- Four of these hold a winch's drive plate parallel to the deck below it.
- Gap between deck and plate: 100 mm.
- An M12 screw runs through each and clamps deck, spacer and plate with 25 kN.
- The deck's hole is 13.5 mm. The hole in the plate's underside is 18 mm at three of the four places.
- A motor's flange stands 17 mm from the screw's axis on one side, and a sheet guard 18 mm on the other.
- The four must match in length, because the plate carries the drum's drive.
- Indoors, painted surroundings, some oil.
- 80 a year.

The 18 mm hole above decides the diameter, since only metal outside it carries the clamp. At 25 mm the ring left is 236 mm², so 25,000 / 236 = 106 MPa, which S235 stands. The same 25 mm keeps 4.5 mm clear of the motor's flange.

The bore is 13 mm, an easy pass for the M12 screw that still centres the spacer closely enough.

Tube gives both diameters without boring. A sawn length would leave the ends rough and out of square, so each piece is faced at both ends to 100 mm on the lathe. Facing a set to one stop makes the four match, and that keeps the drive plate parallel to the deck.

The model, in CadQuery:

```python
"""Pedestal spacer."""

import cadquery as cq

PLATE_H = 430
PEDESTAL_D = 25
LOW_DECK_H = 322
LOW_DECK_T = 8
LOW_TOP = LOW_DECK_H + LOW_DECK_T

d = PEDESTAL_D
inside = 13
length = PLATE_H - LOW_TOP

result = cq.Workplane("XY").circle(d / 2).circle(inside / 2).extrude(length)
```
